- Connects the lever of a snap mechanism to the crank that swings a switch's blades.
- Pins: 8 mm rivet shoulders, 3.3 mm long, 53.7 mm apart. One is fixed to the lever, the other to the crank.
- The two plates' facing sides are 3.3 mm apart, and the piece moves between them.
- Load along the line of the pins, push and pull: 3.6 kN at the stops, an estimate.
- 1,500 a year; indoors, greased.

With 3.3 mm between lever and crank, a flat bar of 3 mm fits and keeps 0.3 mm of play. It is laser-cut from S235, with 8.3 mm holes for the shoulders.

The width is the free size. At 18 mm, the section through a hole is (18 - 8.3) x 3 = 29 mm², so 3.6 kN gives 124 MPa, about half the yield. The holes bear 3,600 / (8 x 3) = 150 MPa, which mild steel also stands. The ends are rounded about the pins. Tumbling and zinc finish it.

CAD program (build123d, mm):

```python
"""Link."""

from math import atan2, cos, degrees, dist, radians, sin
from build123d import *

def polar(radius, angle, centre=(0, 0)):
    return centre[0] + radius * cos(radians(angle)), centre[1] + radius * sin(radians(angle))


def heading(a, b):
    return degrees(atan2(b[1] - a[1], b[0] - a[0]))


STRIP = 3
PLAY = 0.3
SHOULDER = 8
SHAFT = (45, 95)
CROSSBAR = (128, 104)
LEVER_R = 85
LEVER_ANGLE = 65
CRANK_R = 32
CRANK_ANGLE = 105
LEVER_PIN, CRANK_PIN = polar(LEVER_R, LEVER_ANGLE, SHAFT), polar(CRANK_R, CRANK_ANGLE, CROSSBAR)
CUT = Mode.SUBTRACT


def discs(diameter, *centres, mode=Mode.ADD):
    with Locations(*centres or [(0, 0)]):
        Circle(diameter / 2, mode=mode)


def holes(diameter, *centres):
    discs(diameter, *centres, mode=CUT)


def arm(a, b, width, mode=Mode.ADD):
    with Locations(((a[0] + b[0]) / 2, (a[1] + b[1]) / 2)):
        SlotCenterToCenter(dist(a, b), width, rotation=heading(a, b), mode=mode)


end = (dist(LEVER_PIN, CRANK_PIN), 0)
with BuildPart() as link:
    with BuildSketch():
        arm((0, 0), end, 18)
        holes(SHOULDER + PLAY, (0, 0), end)
    extrude(amount=STRIP)

result = link.part
```
